Each of a track's eight feet must be set in height on an uneven floor, by 15 mm up or down, and then clamped. The foot is a plate 15 mm thick with an M30 x 2 thread, nominally 20 mm above a floor plate; a lock nut 15 mm high goes on top of it. An M16 x 100 socket screw has to pass down through the levelling part into the floor plate, which is 20 mm thick and tapped right through, and clamps with about 40 kN. A foot carries up to 5 kN. 320 a year, indoors.

Setting and clamping happen on one axis, so the screw is hollow: it bears on the floor plate while the M16 runs through its 17 mm bore.

The thread has to span the gap, the foot and the nut, 20 + 15 + 15 = 50 mm, plus 15 mm of lift. I make it 70 mm. A 12 mm hexagon on top brings the length to 82, and the M16 x 100 then reaches 18 mm into the floor plate.

The hexagon is 24 mm across flats. Its corners measure 27.7 mm, just under the 27.8 mm bore of an M30 x 2 nut thread, so foot and nut pass over it. Its section is the weakest: 40,000 / 272 = 147 MPa, safe in C45. The foot's own 5 kN hardly counts.

It is turned from bar, drilled and threaded, then the flats are milled. A 1.5 mm chamfer starts the thread, and blackening suits a dry cell.

The model, in CadQuery:

```python
"""Levelling screw."""

import math

import cadquery as cq

LEVELLER_D = 30
LEVELLER_L = 82
LEVELLER_HEX = 24
LEVELLER_HEX_H = 12
LEVELLER_BORE = 17
LEVELLER_CHAMFER = 1.5


def hexagon(height, across, length):
    corners = across / math.cos(math.pi / 6)
    return (
        cq.Workplane("XY", origin=(0, 0, height))
        .polygon(6, corners)
        .extrude(length)
    )


screw = (
    cq.Workplane("XY")
    .circle(LEVELLER_D / 2)
    .extrude(LEVELLER_L - LEVELLER_HEX_H)
    .faces("<Z")
    .edges()
    .chamfer(LEVELLER_CHAMFER)
    .union(hexagon(LEVELLER_L - LEVELLER_HEX_H, LEVELLER_HEX, LEVELLER_HEX_H))
    .faces(">Z")
    .workplane()
    .hole(LEVELLER_BORE)
)

result = screw
```
